- Middle shaft of a robot's forearm drive: a pressed-on wheel drives it, and it drives a large gear.
- Datum: front face of the rear bearing's inner ring, forward positive.
- Bearings NJ202, bore 15: −11 to 0 and 87 to 98. A 1.5 mm shim lies in front of the rear one.
- Wheel: bore 20, from 2 to 24, with a 6 × 6 × 20 key.
- Large gear: 72 teeth, module 2, shift −0.4, from 44 to 76, axes 85 mm apart. A sprung gear with the same teeth follows, to 84.
- The casting leaves Ø38 from 67 to 87.
- Peak: 83 Nm, tooth force 6.8 kN.
- Runs in oil. Tooth flanks can't be ground after hardening.
- 1,500 a year.

The axis distance leaves 13 teeth. So few would be undercut, so they are shifted by +0.4, where 0.24 is the least needed. That also matches the large gear's −0.4. The tip is Ø31.6 and clears the casting.

Pinion and shaft are one piece, because a bored pinion with a Ø22.6 root would have no wall left over a strong shaft. The teeth are 41 mm long and overlap both gears by 0.5 mm at each end. Behind them the shaft is Ø22.5, just under the root, so the hob runs out freely.

Between the bearings the tooth force bends the shaft with 6,800 × 65.5 × 32.5 / 98 = 148 Nm, or 130 MPa at the root circle. Case-hardened 16MnCr5 gives hard flanks over a tough core. The wheel's seat is ground to Ø20.03 for a press fit, the bearing seats to Ø15.01.

The part in CadQuery (millimetres):

```python
"""Idler pinion. z runs forward; the datum, the front face of the rear bearing's inner ring, is at z = 176."""

import math
import cadquery as cq

PRESSURE_ANGLE = 20
TIGHT = 0.03  # interference of a gear on its ground seat, and of a large bearing in aluminium
SNUG = 0.01  # interference of a bearing ring, k5; twice this on large shafts and in most housings, N6
LEAD_IN = 0.5


def polar(r, angle):
    return r * math.cos(math.radians(angle)), r * math.sin(math.radians(angle))


KEY_WIDTH, KEY_HEIGHT, KEY_LENGTH, KEY_SUNK = 6, 6, 20, 3.5  # DIN 6885 A
WHEEL_BORE, WHEEL_HUB_LENGTH = 20, 22
MODULE, TEETH, WIDTH, SHIFT = 2, 13, 41, 0.4
BACKLASH = 0.02  # of the module, on each gear; hobbed and hardened teeth need more than ground ones
NOSE_X = 176
IDLER_WHEEL_X = 178
TUBE_GEAR_X = 220
IDLER_FRONT_X = 263
IDLER_SHIM_T = 1.5
IDLER_HUB_END = IDLER_WHEEL_X + WHEEL_HUB_LENGTH
IDLER_TEETH_X = TUBE_GEAR_X - 0.5
IDLER_TEETH_END = IDLER_TEETH_X + WIDTH

TIP_R = MODULE * (TEETH + 2 + 2 * SHIFT) / 2
ROOT_R = TIP_R - 2.25 * MODULE
BEARING_R = (15 + SNUG) / 2
SEAT_R = (WHEEL_BORE + TIGHT) / 2
SHOULDER_R = 22.5 / 2
FRONT_R = 20 / 2

# (radius, height) corners, with a lead-in chamfer on every square outer corner
IDLER_SHAFT = [
    (0, NOSE_X - 11),
    (BEARING_R - LEAD_IN, NOSE_X - 11),
    (BEARING_R, NOSE_X - 11 + LEAD_IN),
    (BEARING_R, NOSE_X + IDLER_SHIM_T),
    (SEAT_R - LEAD_IN, NOSE_X + IDLER_SHIM_T),
    (SEAT_R, NOSE_X + IDLER_SHIM_T + LEAD_IN),
    (SEAT_R, IDLER_HUB_END),
    (SHOULDER_R - LEAD_IN, IDLER_HUB_END),
    (SHOULDER_R, IDLER_HUB_END + LEAD_IN),
    (SHOULDER_R, IDLER_TEETH_X),
    (TIP_R - LEAD_IN, IDLER_TEETH_X),
    (TIP_R, IDLER_TEETH_X + LEAD_IN),
    (TIP_R, IDLER_TEETH_END - LEAD_IN),
    (TIP_R - LEAD_IN, IDLER_TEETH_END),
    (FRONT_R, IDLER_TEETH_END),
    (FRONT_R, IDLER_FRONT_X - LEAD_IN),
    (FRONT_R - LEAD_IN, IDLER_FRONT_X),
    (BEARING_R, IDLER_FRONT_X),
    (BEARING_R, IDLER_FRONT_X + 11 - LEAD_IN),
    (BEARING_R - LEAD_IN, IDLER_FRONT_X + 11),
    (0, IDLER_FRONT_X + 11),
]


def involute(angle):
    return math.tan(angle) - angle


def half_tooth(module, teeth, shift, r):
    """Half the angle, in degrees, that a tooth takes up at radius r."""
    pressure = math.radians(PRESSURE_ANGLE)
    base = module * teeth / 2 * math.cos(pressure)
    at_pitch = (math.pi / 2 + 2 * shift * math.tan(pressure) - BACKLASH) / teeth
    return math.degrees(at_pitch + involute(pressure) - involute(math.acos(min(base / r, 1))))


def toothed(sketch):
    """Draws the outline of the spur gear, with a tooth on +x."""
    step = 360 / TEETH
    radii = [ROOT_R + (TIP_R - ROOT_R) * k / 6 for k in range(7)]
    flank = [(r, half_tooth(MODULE, TEETH, SHIFT, r)) for r in radii]
    for k in range(TEETH):
        rising, falling = ([polar(r, k * step + side * a) for r, a in flank] for side in (-1, 1))
        sketch = sketch.lineTo(*rising[0]) if k else sketch.moveTo(*rising[0])
        sketch = (
            sketch.spline(rising[1:], includeCurrent=True)
            .lineTo(*falling[-1])
            .spline(falling[-2::-1], includeCurrent=True)
        )
    return sketch.close()


blank = cq.Workplane("XZ").polyline(IDLER_SHAFT).close().revolve(360, (0, 0, 0), (0, 1, 0))

key_plane = cq.Plane(
    origin=(WHEEL_BORE / 2 - KEY_SUNK, 0, IDLER_WHEEL_X + 11), xDir=(0, 0, 1), normal=(1, 0, 0)
)
key_seat = cq.Workplane(key_plane).slot2D(KEY_LENGTH, KEY_WIDTH).extrude(KEY_HEIGHT)

gaps = toothed(
    cq.Workplane("XY", origin=(0, 0, IDLER_TEETH_X)).circle(TIP_R + 1)
).extrude(WIDTH)

result = blank.cut(key_seat).cut(gaps)
```
